The free wheels of a tracked robot turn on stub axles that stand out from a sheet metal side plate. Distances run from the axle's foot.

- The foot rests on a washer with a 4.3 mm bore. An M4 screw from behind the plate enters it by 7 mm.
- The wheel has two ball bearings, 4 mm bore, with inner rings 5 mm in outside diameter. The bearings' outer faces are at 17.4 and 39.6 mm; this spacing varies a little with the wheel's parts.
- An M2 screw with a 5 mm washer keeps the wheel on.
- The axle must be held still while the M4 screw is tightened. Screw heads on the wheel begin at 15 mm.
- Worst load: 65 N across the axle at 28.5 mm, when a drive stalls.
- Grit and damp carpets; no lubrication.
- 20,000 a year.

Bending at the foot sets the size: 65 N x 28.5 mm = 1.85 N m. With a 6 mm body, the metal round the thread's mouth sees about 145 MPa, which stainless 303 bears. That steel also turns and taps well, and needs no coating. The foot has only a 0.1 mm chamfer, because its face must resist this moment under the screw's clamp.

The bearings slide on a 3.99 mm journal. They stop against a step 4.9 mm across, which touches the inner ring and nothing outside it. The axle is 40 mm long, 0.4 mm past the outer bearing, so the end washer can't pinch the wheel when its parts run large.

Two flats, 5 mm apart, take a spanner from 9.5 to 14.5 mm. They start beyond the 9 mm M4 thread and end before the wheel's screw heads. Everything but the flats is turned from bar.

CAD program (CadQuery, mm):

```python
"""Axle."""

import math
import cadquery as cq

SHEET = 2
INNER = 66  # centre line to the inner face of a side plate
OUTER = INNER + SHEET
TRACK_X = 98
POST_L = 17
DISC_IN = TRACK_X - POST_L / 2 - SHEET  # inboard face of the inner disc
DISC_OUT = TRACK_X + POST_L / 2 + SHEET
BEARING_FLANGE_W = 0.6
AXLE_WASHER = (15, 4.3, 1.5)
AXLE_D = 6
AXLE_X = OUTER + AXLE_WASHER[2]
AXLE_SHOULDER = DISC_IN - BEARING_FLANGE_W - AXLE_X
AXLE_END_PLAY = 0.4  # outlasts the tolerances of a post and two sheets
AXLE_L = DISC_OUT + BEARING_FLANGE_W + AXLE_END_PLAY - AXLE_X
AXLE_JOURNAL = 3.99  # slides in the bearings' inner rings
AXLE_STEP_D, AXLE_STEP_L = 4.9, 0.6  # bears on the inner ring only
AXLE_CHAMFER, AXLE_FOOT_CHAMFER = 0.3, 0.1  # the foot keeps its face, which carries the wheel's overhang
AXLE_FLATS, AXLE_FLATS_AT, AXLE_FLATS_L = 5, 9.5, 5  # a spanner holds the axle against its M4 screw here, under the track's edge
AXLE_M4, AXLE_M2 = (9, 12), (5.5, 7.5)  # depth of thread and of drill
TAP_DRILL = {2: 1.6, 3: 2.5, 4: 3.3}
TAP_MOUTH = 0.4  # a 60 degree centre hole opens each thread by this much


def tapped_hole(size, depths):
    """A blind thread, at its major diameter, with its tap drill and centre hole, as a solid to cut, from the origin along z."""
    thread, drill = depths
    r, mouth = TAP_DRILL[size] / 2, (size + TAP_MOUTH) / 2
    return (
        cq.Workplane("XZ")
        .polyline([
            (0, 0),
            (mouth, 0),
            (size / 2, (mouth - size / 2) / math.tan(math.radians(30))),
            (size / 2, thread),
            (r, thread),
            (r, drill),
            (0, drill + r / math.tan(math.radians(59))),
        ])
        .close()
        .revolve(360, (0, 0), (0, 1))
    )


axle = (
    cq.Workplane("XY")
    .circle(AXLE_D / 2)
    .extrude(AXLE_SHOULDER - AXLE_STEP_L)
    .faces("<Z").edges().chamfer(AXLE_FOOT_CHAMFER)
    .faces(">Z").edges().chamfer(AXLE_CHAMFER)
    .faces(">Z").workplane()
    .circle(AXLE_STEP_D / 2)
    .extrude(AXLE_STEP_L)
    .faces(">Z").workplane()
    .circle(AXLE_JOURNAL / 2)
    .extrude(AXLE_L - AXLE_SHOULDER)
    .faces(">Z").edges().chamfer(AXLE_CHAMFER)
)

flats = (
    cq.Workplane("XY", origin=(0, 0, AXLE_FLATS_AT))
    .rarray(1, AXLE_FLATS + AXLE_D, 1, 2)
    .rect(AXLE_D, AXLE_D)
    .extrude(AXLE_FLATS_L)
)

result = (
    axle.cut(flats)
    .cut(tapped_hole(4, AXLE_M4))
    .cut(tapped_hole(2, AXLE_M2).rotate((0, 0, 0), (1, 0, 0), 180).translate((0, 0, AXLE_L)))
)
```
